This plate hangs level on a picking robot's four lower links and carries a 50 kg gripper and load underneath; 150 are needed a year. Measured from its centre, across (to the right as seen from the front) and to the front, two hinge lugs with 62 x 92 mm feet stand on top at (152, 27) and (-152, -27), each with M8 screws on 40 x 30 mm and two 8 mm dowels 30 mm apart front to back, and two joint yokes with 74 mm square feet at (12, -48) and (-12, 48), each with four M6 screws on a 48 mm circle, one each to the right, left, front and rear, and two 8 mm dowels at (10, -10) and (-10, 10) from its centre. The gripper's flat face takes four M10 screws on 126 x 90 mm and dowels of 10 mm at (63, 0) and 8 mm at (-63, 0), and one yoke may pull with 5 kN. The gripper's hoses are held at the rear edge by M5 clips, 100 mm either side of the centre.

Everything that hangs on this plate is located by its holes, so their positions matter more than its strength. I mill it from 6061-T6 plate and cut all holes in its faces from above, in one set-up. For that the gripper's threads, dowel hole and dowel slot go right through, and the plate is never turned over for them. The gripper's dowels stand 126 mm apart, where two full dowels in round holes bind on a few hundredths of a millimetre of difference. So only the 10 mm dowel has a round hole, and the 8 mm one stands in a slot, 8.03 mm wide and 12 mm long toward the other dowel.

The feet set the outline. The yokes' feet reach 85 mm to front and rear, so it is 170 mm deep, and 390 mm of width leaves 12 mm outside the hinge lugs.

At 25 mm, the yokes' blind M6 holes, 18 mm deep with run-out, keep 7 mm under them, and the M10 threads have 25 mm to hold. Bending is mild: a yoke pulls near the plate's edge, so I count only the 74 mm of its foot, and half of 5 kN at 75 mm causes about 24 MPa there.

Two M5 threads in the rear edge take clips for the gripper's hoses. The plate weighs about 4.4 kg.

CAD program (CadQuery, mm):

```python
"""Tool plate. The origin is the middle of its top face; X points to the right as seen from the front, Y up and Z to the front."""

from math import cos, radians, sin
import cadquery as cq

FOREARM_OUT, BRACE_OUT = 158, 18  # upper ends of the links to a hinge lug and a yoke; their lower ends stand as far apart
WRIST_X = 152  # the hinge lug, across from the centre
FOREARM_Z, BRACE_Z = 27, -48  # the hinge lug and its yoke, to the front
PLATE_DEPTH, PLATE_CORNER = 170, 12  # front to back, and the corners' radius
DOWEL = 8
PITCH = {3: 0.5, 4: 0.7, 5: 0.8, 6: 1.0, 8: 1.25, 10: 1.5, 12: 1.75}
TAP_DRILL = {3: 2.5, 4: 3.3, 5: 4.2, 6: 5, 8: 6.8, 10: 8.5, 12: 10.2}
REAM_STOCK, REAM_RUNOUT = 0.2, 1.5
TOOL_WIDTH, TOOL_THICK = 390, 25
TOOL_HOLES, TOOL_DOWELS = (63, 45), (10, 8)  # for the gripper; unlike dowels let it go on one way only
GRIPPER_SLOT = (TOOL_DOWELS[1] + 4, TOOL_DOWELS[1] + 0.03)  # for the smaller dowel: length toward the other, width
BRACE_X = WRIST_X - FOREARM_OUT + BRACE_OUT


def polar(radius, angle, centre=(0, 0)):
    return (centre[0] + radius * cos(radians(angle)), centre[1] + radius * sin(radians(angle)))


def circle_of(diameter, count, start=0, centre=(0, 0)):
    return [polar(diameter / 2, start + 360 * k / count, centre) for k in range(count)]


def corners(a, b):
    return [(a, b), (-a, b), (-a, -b), (a, -b)]


def around(points, centre):
    return [(centre[0] + x, centre[1] + z) for x, z in points]


def both_ends(points):
    return [*points, *((-x, -z) for x, z in points)]


def bores(mouth, points, diameter, depth):
    """Cylinders that go into the plate from the mouth's workplane."""
    return mouth.pushPoints(points).circle(diameter / 2).extrude(depth)


def blind_taps(mouth, points, size, depth):
    core = bores(mouth, points, TAP_DRILL[size], depth + 3 * PITCH[size])
    return bores(mouth, points, size, depth).union(core)


def blind_reams(mouth, points, size, depth):
    core = bores(mouth, points, size - REAM_STOCK, depth + REAM_RUNOUT)
    return bores(mouth, points, size, depth).union(core)


CLEVIS_BOLTS, CLEVIS_PINS = corners(20, 15), [(0, 15), (0, -15)]
YOKE_BOLTS, YOKE_PINS = circle_of(48, 4), [(10, -10), (-10, 10)]
CLEVIS, YOKE = (WRIST_X, FOREARM_Z), (BRACE_X, BRACE_Z)

top = cq.Workplane("XZ")  # faces down, and its own y is the plate's Z
back = cq.Workplane("XY", origin=(0, -TOOL_THICK / 2, -PLATE_DEPTH / 2))

plate = top.rect(TOOL_WIDTH, PLATE_DEPTH).extrude(TOOL_THICK).edges("|Y").fillet(PLATE_CORNER)

# The gripper's smaller dowel bears on its flanks only, so it clocks the gripper whatever the two dowels' distance.
plate = plate.cut(top.center(-TOOL_HOLES[0], 0).slot2D(*GRIPPER_SLOT).extrude(TOOL_THICK))

# hinge lugs and yokes
plate = plate.cut(bores(top, both_ends(around(CLEVIS_BOLTS, CLEVIS)), 8, TOOL_THICK))
plate = plate.cut(blind_taps(top, both_ends(around(YOKE_BOLTS, YOKE)), 6, 15))
plate = plate.cut(blind_reams(top, both_ends(around(CLEVIS_PINS, CLEVIS) + around(YOKE_PINS, YOKE)), DOWEL, 10))

# gripper
plate = plate.cut(bores(top, corners(*TOOL_HOLES), 10, TOOL_THICK))
plate = plate.cut(bores(top, [(TOOL_HOLES[0], 0)], TOOL_DOWELS[0], TOOL_THICK))  # the smaller one stands in a slot

# clip threads
plate = plate.cut(blind_taps(back, [(100, 0), (-100, 0)], 5, 10))

result = plate
```
